A ball head of 160 mm radius tops a waiter robot. This is the right half of its rear shell. The datum is the ball's centre.

- Left half: meets it at the middle plane with a 0.4 mm gap.
- Visor: fills the front. The parting line lies 35 mm ahead of the centre along the face's axis, which points 21 degrees above level. Round the ear it follows a 75 mm radius with 32 mm blends. Gap 0.8 mm.
- Chest: its round upper edge lies 142.5 mm below the centre, at about 74 mm radius. Gap 0.8 mm.
- Ear, on the level side axis: a ring with a spigot of 40.8 mm radius is bonded on outside. A speaker cup reaching to 48 mm radius is bonded on inside. The cup is screwed to the head's bracket and is the shell's only hold.
- Load: a 100 N hand push.
- 150 a year.

Everything hangs on the ear, so that region has to stay whole. The hole has a 41 mm radius, 0.2 mm over the spigot. The visor line passes at 74.6 mm, which leaves a band of nearly 34 mm in front of the hole for both bonds.

The ear alone doesn't hold the back seam against the hand push. Taken as a half ball held at the ear (mean radius 158.5 mm, ABS with E = 2200 MPa and ν = 0.38), the edge bends in by about F·a²·12(1 + ν)/(22.7·E·t³) = 100 × 158.5² × 16.56/(22.7 × 2200 × 27) = 31 mm, and slips behind the 3 mm wall of the left half. So a PA12 strip, 30 mm wide and 6 mm thick, backs the seam, with half its width under this shell. It is asked of the left half's designer: bonded into that half from the foot up, ending 15 mm short of the visor to clear the bracket, with 2.3 mm pilot holes. This shell slides over it from the side, and has three 3.4 mm holes along the seam, 8 mm from its edge, for 2.9 × 9.5 mm tapping screws into the strip.

Tied so, the halves work as one ball, which the same push dents by about F·a·√(3(1 − ν²))/(4·E·t²) = 100 × 158.5 × 1.60/(4 × 2200 × 9) = 0.3 mm. The seam's gap lets it give about 0.4 mm more before the edges meet. That makes 0.7 mm, and the strip keeps this edge from slipping behind the other. This is for the middle of the seam. Its ends run out at the visor and the foot, where the joined halves have free edges and give more. Near the visor the shell comes to rest on the black mask on the bracket, a disc of 152.5 mm radius whose front lies 31.5 mm ahead of the centre: √(157² − 31.5²) − 152.5 = 1.3 mm in. At the foot a push on this edge takes the other along, through the strip.

The shell is ABS with a 3 mm wall, vacuum formed over a ball and painted. A plain ball serves as tool for the other half as well, since everything that makes it left or right is cut afterwards: the slanting visor edge, the ear hole, the foot and the three screw holes.

The foot is cut level, 141.7 mm below the centre. There the ball's radius is √(160² − 141.7²) = 74 mm, so it runs on from the chest without a step.

The part in CadQuery (millimetres):

```python
"""Right head shell."""

from math import cos, hypot, radians, sin, sqrt
import cadquery as cq

WALL = 3  # wall of every formed shell
SEAM = 0.8  # gap between two shells
NECK_Z = 886.5
HEAD_Z, HEAD_R = 1029, 160
FACE_TILT, VISOR_EDGE, LOBE_R, LOBE_BLEND = 21, 35, 75, 32  # the visor's edge lies this far ahead of the centre
EAR_HOLE_R = 41
SEAM_SCREWS, SEAM_SCREW_INSET, SEAM_SCREW_HOLE = (25, 80, 135), 8, 3.4  # degrees from the top down the back, distance from the seam's edge, clearance for 2.9 tapping screws
FAR = 1500

FACE = cq.Plane((0, 0, 0), xDir=(1, 0, 0), normal=(0, -cos(radians(FACE_TILT)), sin(radians(FACE_TILT))))
EAR = cq.Plane((0, 0, 0), xDir=FACE.zDir, normal=(-1, 0, 0))  # x toward the face, y up the face


def visor_line(grow):
    """What the white shell covers, seen along the ears: x toward the face."""
    edge, lobe, blend = VISOR_EDGE + grow, LOBE_R + grow, LOBE_BLEND - grow
    back, side = edge - 3 * HEAD_R, 1.5 * HEAD_R
    # Centre of the blend between the straight edge and the lobe
    x = edge + blend
    y = sqrt((lobe + blend) ** 2 - x**2)
    # Where the blend meets the lobe
    k = lobe / hypot(x, y)
    return (
        cq.Workplane(EAR)
        .moveTo(back, -side)
        .lineTo(edge, -side)
        .lineTo(edge, -y)
        .tangentArcPoint((k * x, -k * y), relative=False)
        .threePointArc((lobe, 0), (k * x, k * y))
        .tangentArcPoint((edge, y), relative=False)
        .lineTo(edge, side)
        .lineTo(back, side)
        .close()
    )


HEAD_FOOT = NECK_Z + SEAM - HEAD_Z


def make_right_head_shell():
    half = (
        cq.Workplane("XY")
        .box(FAR, 2 * FAR, FAR, centered=(False, True, False))
        .translate((-FAR - SEAM / 4, 0, HEAD_FOOT))
    )
    shell = (
        cq.Workplane("XY")
        .sphere(HEAD_R)
        .cut(cq.Workplane("XY").sphere(HEAD_R - WALL))
        .rotate((0, 0, 0), (0, 1, 0), 90)
        .intersect(half)
        .cut(cq.Workplane("YZ").circle(EAR_HOLE_R).extrude(-FAR))
        .intersect(visor_line(-SEAM / 2).extrude(FAR, both=True))
    )
    # Only this half has the holes: the strip behind the seam is bonded into the left one
    screw_hole = (
        cq.Workplane("XY", origin=(-SEAM / 4 - SEAM_SCREW_INSET, 0, HEAD_R))
        .circle(SEAM_SCREW_HOLE / 2)
        .extrude(2 * WALL, both=True)
    )
    for angle in SEAM_SCREWS:
        shell = shell.cut(screw_hole.rotate((0, 0, 0), (1, 0, 0), -angle))
    return shell


result = make_right_head_shell()
```
